Background: at each end of a pallet shuttle, crank gears turn in a gap between the floor's edge and a wheel carrier. Fingers and debris could reach them from below.

Close the gap. Distances in mm: x outward from the shuttle's middle, y across it.

- Floor: 8 mm plate, underside at height 37, edge at x 464. At y 212 to 268 on both sides, tongues of it run on to x 558. Three M4 threads with countersunk mouths at x 440, y -170, 0 and 170.
- Gears: x 466 to 485, y within ±219, lowest point at height 38.5.
- Carrier: x 504 to 519. It moves up and down: its lower edge, and that of its blocks, is at height 33 and rises to 63, and the gears also turn while it is up.
- Outside the carrier, the foot of a sensor bracket lies across the tongues: x 535 to 558, underside at height 45.
- Two blocks on the carrier pass through the gap: x 488 to 504, y 137 to 199 on both sides.
- Nothing may hang below height 30.
- No load but a hand's push. It must come off from below. Dry hall; 400 a year.

Only 1.5 mm separate the gears from the floor's underside, so the guard cannot go up into the gap. It lies flat below the floor, on a 5 mm strip: 2 mm galvanised sheet, DX51D, laser cut and bent once, with its edges broken because fitters' hands meet them.

It reaches from x 430 to 550. That gives 34 mm of overlap with the floor and takes it on under the carrier. A sheet against the floor that stops 2 mm short of the carrier, with notches for the blocks, closes the gap only while the carrier is down. With the carrier up it leaves 26 mm free, and fingers can reach the turning gears, 17 mm behind its edge.

The strip puts the sheet at height 30 to 32, so it keeps to the lower limit and lies 1 mm under the lowered carrier and its blocks. Its outer edge turns up to height 44, 1 mm under the sensor bracket's foot. This edge is 420 mm long and stands between the tongues with 2 mm at each side. A hand's push from below lifts it against the foot after 1 mm; the gears turn 6.5 mm above the sheet.

Across the shuttle the sheet measures 444 mm, so it laps the floor's tongues by 10 mm at each side. Between sheet and tongue a slot 5 mm high stays open, and 10 mm is the distance that ISO 13857 asks for behind such a slot.

The three M4 x 12 screws are countersunk, so nothing hangs below the sheet at height 30. They reach 5 mm into the floor. An M4 head is deeper than 2 mm. The holes are therefore 6.2 mm wide under the countersink, and the heads reach on into 5.5 mm holes in the strip.

The strip is a separate piece: bright-drawn flat steel, S235, 30 x 5 mm, cut to 444 mm and zinc plated. Its inner edge lies at x 430, flush with the sheet's, and its three holes are drilled 10 mm from that edge, at y -170, 0 and 170. With the screws out, sheet and strip come straight down.

The model of the sheet, in build123d:

```python
"""Gear guard. Closes the gap under the crank gears, with the carrier up or down: a sheet with a turned-up edge.
z = 0 is its upper face, at height 32; a strip, which is a separate piece, fills the 5 mm up to the floor's underside."""

from collections import namedtuple
from build123d import *

SKIN = 2                                        # sheet thickness; every inside bend radius is one thickness
DOWEL_SLOT = 2
LEAD_IN = 0.5
GUARD_XS, GUARD_HALF, GUARD_SCREWS = (430, 550), 222, [(440, y) for y in (-170, 0, 170)]
EDGE_TOP, EDGE_HALF = 12, 210                   # the turned-up edge: 1 under the sensor bracket's foot, 2 from each tongue
BEND_X = GUARD_XS[1] - 2 * SKIN                 # where the bend starts; the sheet's wide part ends two thicknesses before it
Z = Vector(0, 0, 1)
DOWN = (Align.CENTER, Align.CENTER, Align.MAX)
Holes = namedtuple("Holes", "points out d depth blind tap tap_depth sink bore fit slot", defaults=(False, 0, 0, 0, None, False, None))


def on(z, points):
    return [(x, y, z) for x, y in points]


def cut_slots(h):
    """Cuts slots for dowels, with their lead-in, in the part that is being built."""
    for point in h.points:
        for width, depth, taper in ((h.d, h.depth, 0), (h.sink, LEAD_IN, 45)):
            with BuildSketch(Plane(point, h.slot, -h.out)) as slot:
                SlotCenterToCenter(DOWEL_SLOT, width)
            extrude(slot.sketch, depth, taper=taper, mode=Mode.SUBTRACT)


def drill(groups):
    """Cuts groups of holes in the part that is being built."""
    for h in groups:
        if h.slot:
            cut_slots(h)
            continue
        mouths = [Plane(p, z_dir=h.out).location for p in h.points]
        with Locations(*mouths):
            if h.tap:
                Cylinder(h.tap / 2, h.tap_depth, align=DOWN, mode=Mode.SUBTRACT)
            if h.blind or not h.tap:
                Cylinder(h.d / 2, h.depth, align=DOWN, mode=Mode.SUBTRACT)
            if h.sink:
                Cone(h.d / 2, h.sink / 2, (h.sink - h.d) / 2, align=DOWN, mode=Mode.SUBTRACT)
            if h.bore:
                Cylinder(h.bore[0] / 2, h.bore[1], align=DOWN, mode=Mode.SUBTRACT)
        if h.blind:
            with Locations(*(m * Pos(0, 0, -h.depth) for m in mouths)):
                Cone(0, h.d / 2, 0.3 * h.d, align=DOWN, mode=Mode.SUBTRACT)


THIN_SINK = dict(d=6.2, depth=SKIN, sink=2.24 * 4)  # an M4 head in 2 mm: the wide hole leaves a land
GUARD_HOLES = {"floor": Holes(on(-SKIN, GUARD_SCREWS), -Z, **THIN_SINK)}

with BuildPart() as guard:
    with BuildSketch():
        with Locations((GUARD_XS[0], 0)):
            RectangleRounded(BEND_X - 2 * SKIN - GUARD_XS[0], 2 * GUARD_HALF, 4, align=(Align.MIN, Align.CENTER))
            Rectangle(BEND_X - GUARD_XS[0], 2 * EDGE_HALF, align=(Align.MIN, Align.CENTER))
    extrude(amount=-SKIN)
    with BuildSketch(Plane.XZ):  # the bend and the turned-up edge
        with Locations((BEND_X, SKIN)):
            Circle(2 * SKIN)
            Circle(SKIN, mode=Mode.SUBTRACT)
            Rectangle(2 * SKIN, 2 * SKIN, align=(Align.MIN, Align.MAX), mode=Mode.INTERSECT)
        with Locations((GUARD_XS[1], SKIN)):
            Rectangle(SKIN, EDGE_TOP - SKIN, align=(Align.MAX, Align.MIN))
    extrude(amount=EDGE_HALF, both=True)
    drill(GUARD_HOLES.values())

result = guard.part
```
